This panel covers the left rear side of a racing drone's body and holds the top deck down; 20,000 are needed a year. Sizes run from the middle between the four rotors, at ground level: x outward, y aft, z up. The chassis wall's outer face is at x 20.3, with M2 threaded inserts facing outward at x 20.6, at (y 18, z 47.9) and (113.4, 50.4), and an opening for the nose end at y -11.8 to -4, z 20.8 to 28. The deck's top is at z 55 and its edge at x 20.2. An arm socket stands out to x 23 over y 52.3 to 99.8, z 22.4 to 34.1. Its arm, with motor and foot, is plugged in after the panel is on and comes out before the panel does. The canopy's tail edge crosses the top at x 18.6, y 19 and x 15.5, y 28. Cooling air must reach wall windows at z 40 to 49 (y 22 to 49.5 and 66 to 104) and 14 to 18 (y 13 to 25, 27 to 35.5 and 55 to 70). A propeller sweeps past at x 31.5. The panel takes knocks in crashes outdoors and must come off for repair.

Crash knocks and a visible face point to PC-ABS, injection moulded with a 1.4 mm skin. The outer face lies at x 22, which leaves 9.5 mm to the propeller.

Two screws hold the upper part, fore and aft. For the nose I use a hook instead of a third: its toe passes through the wall's opening and reaches 3 mm forward, 2.2 mm of it behind the wall, so the panel goes on nose first and swings shut. The screw heads sit in shallow seats over 0.9 mm of plastic.

A ledge from y 50 to 122 lies 0.05 mm above the deck and keeps it down without screws of its own. The top edge turns inward to x 15.5 as a stiffening lip, cut back on a slant ahead of y 40 to make way for the canopy's tail. One large opening clears the arm socket by 0.2 mm all round, and nine vents overlap the wall's windows. At the opening's lower rear corner, 4 mm of plate is left to the panel's sloping edge, 1.8 mm of it at full thickness. With that edge 3 mm further in, only 1.1 mm would be left, which the edge's rounding thins to nothing, and a knock could crack it. The right panel needs the same edge, with corners at (y 87.4, z 9.6) and (109.8, 25.8), and I've asked its designer for it. The sides have 1.5 degrees of draft.

The model, in CadQuery:

```python
"""Left panel."""

import math
import cadquery as cq

ROTOR_Y = 81
WALL, SKIN = 1.6, 1.4
DRAFT, NOTCH_DRAFT = 1.5, 3
PLAY = 0.15
SCREW_CLEAR = 2.3
ARM_BOTTOM = 24
ARM_EDGE = 2.4
TONGUE = (-27, 17)  # leading and trailing edge of the rear root
PAN_Z = ARM_BOTTOM - WALL
FLOOR_TOP, WALL_TOP = 34.1, 53.6
PANEL_X, PANEL_LIP_X, PANEL_EDGE = 22, 15.5, 2.5
PANEL = [(-11, 6.2, 17), (87.4, 9.6, 22), (109.8, 25.8, 60), (135.3, 51.2, 5.5), (125.8, 61.3, 13), (26, 59, 42), (-11.5, 38.5, 22)]  # the second and third corners keep 4 of plate beside the socket opening
BAY_SCREWS = [(18, 47.9), (113.4, 50.4)]
HOOK_Y, HOOK_Z, HOOK_X, HOOK_L = (-11, -8.3), (21.1, 27.7), (16.8, 18.3), 3  # at a panel's nose: its stem, and its toe behind the chassis wall
PANEL_INNER_X, PANEL_LAND, PANEL_SINK_D = PANEL_X - SKIN, 0.9, 4.2
BELLY_PAD_X = 20.2  # the right panel's boss for a third, lower screw ends here; on this panel only the cut for the screw holes does
VENTS = [  # from, to, bottom, top
    (23, 28.5, 40.6, 43), (32.3, 38.7, 42.3, 48.5), (42.3, 48.7, 42.3, 48.5), (67.4, 72.6, 42.3, 48.5), (76, 80.4, 42.3, 48.5),
    (14, 23.5, 14.3, 18), (27.4, 39, 14.3, 18), (55, 63.8, 14.3, 18), (67.3, 72.5, 14.3, 18),
]
DECK_TOP = WALL_TOP + SKIN
LEDGE = (50, 122, 17.6)  # from, to, inner edge


def tan(degrees):
    return math.tan(math.radians(degrees))


def outline(x, inset):
    """The panel's outline at that x, moved inward all round."""
    spots = [cq.Vector(y, z) for y, z, _ in PANEL]
    ends = []
    for (_, _, radius), a, p, b in zip(PANEL, spots[-1:] + spots, spots, spots[1:] + spots[:1]):
        into, out = (p - a).normalized(), (b - p).normalized()
        q = p + cq.Vector(-into.y - out.y, into.x + out.x) * (inset / (1 + into.dot(out)))
        leg = (radius - inset) * math.tan(into.getAngle(out) / 2)
        ends.append((q - into * leg, q + out * leg))
    path = cq.Workplane("YZ", origin=(x, 0, 0)).moveTo(ends[-1][1].x, ends[-1][1].y)
    for a, b in ends:
        path = path.lineTo(a.x, a.y).tangentArcPoint((b.x, b.y), relative=False)
    return path.close().val()


def drafted(inset, end):
    """A drafted block of the panel's outline, from the lip's edge to end."""
    shrink = (end - PANEL_LIP_X) * tan(DRAFT)
    block = cq.Solid.makeLoft([outline(PANEL_LIP_X, inset), outline(end, inset + shrink)], True)
    return cq.Workplane(obj=block)


def opening(y0, y1, z0, z1, radius):
    """A cutter through the plate, with rounded corners."""
    return (
        cq.Workplane()
        .box(SKIN, y1 - y0, z1 - z0, centered=False)
        .edges("|X")
        .fillet(radius)
        .translate((PANEL_INNER_X, y0, z0))
    )


LIP_BOTTOM = DECK_TOP + 0.3
LIP_RAMP = [(PANEL_INNER_X, -60), (PANEL_INNER_X, 22), (PANEL_LIP_X, 40), (0, 40), (0, -60)]


def panel_hollow():
    """All that lies inboard of a left panel's plate and under its lip."""
    top = LIP_BOTTOM + 0.3
    drop = (PANEL_INNER_X - PANEL_LIP_X) * tan(NOTCH_DRAFT)
    notch = (
        cq.Workplane("XZ")
        .polyline([(PANEL_LIP_X, -40), (PANEL_INNER_X, -40), (PANEL_INNER_X, top - drop), (PANEL_LIP_X, top)])
        .close()
        .extrude(180, both=True)
    )
    ramp = cq.Workplane("XY").polyline(LIP_RAMP).close().extrude(100)
    return drafted(SKIN, PANEL_INNER_X).union(notch).union(ramp)


lead, trail = (ROTOR_Y + y for y in TONGUE)
panel = drafted(0, PANEL_X).faces(">X").edges().fillet(PANEL_EDGE).cut(panel_hollow())
start, stop, edge = LEDGE
panel = panel.union(
    cq.Workplane()
    .box(PANEL_INNER_X - edge, stop - start, SKIN, centered=False)
    .translate((edge, start, DECK_TOP + 0.05))
)

# Hook at the nose
(front, rear), (low, high) = HOOK_Y, HOOK_Z
stem = (
    cq.Workplane("YZ", origin=(PANEL_INNER_X + 0.2, (front + rear) / 2, (low + high) / 2))
    .rect(rear - front, high - low)
    .workplane(offset=HOOK_X[0] - PANEL_INNER_X - 0.2)
    .center(-(0.28 + 0.1) / 2, 0)
    .rect(rear - front + 0.28 - 0.1, high - low - 2 * 0.05)
    .loft(ruled=True)
)
toe = (
    cq.Workplane()
    .box(HOOK_X[1] - HOOK_X[0], HOOK_L, high - low - 2 * 0.1, centered=False)
    .translate((HOOK_X[0], front - HOOK_L, low + 0.1))
)
panel = panel.union(stem).union(toe)

# Socket opening and vents
margin = PLAY + WALL + 0.2
panel = panel.cut(opening(lead - margin, trail + margin, PAN_Z - 0.2, FLOOR_TOP + 0.2, ARM_EDGE + SKIN + 0.2))
for vent in VENTS:
    panel = panel.cut(opening(*vent, 0.4))

# Sunk screw seats
sink = SKIN - PANEL_LAND
seat = cq.Solid.makeCone(PANEL_SINK_D / 2, PANEL_SINK_D / 2 - sink * tan(3), sink, dir=cq.Vector(0, 0, -1))
screws = cq.Workplane("YZ", origin=(PANEL_X, 0, 0)).pushPoints(BAY_SCREWS)
panel = panel.cut(screws.eachpoint(lambda loc: seat.moved(loc), useLocalCoordinates=True))
panel = panel.cut(screws.circle((SCREW_CLEAR + 0.1) / 2).extrude(BELLY_PAD_X - PANEL_X))

result = panel
```
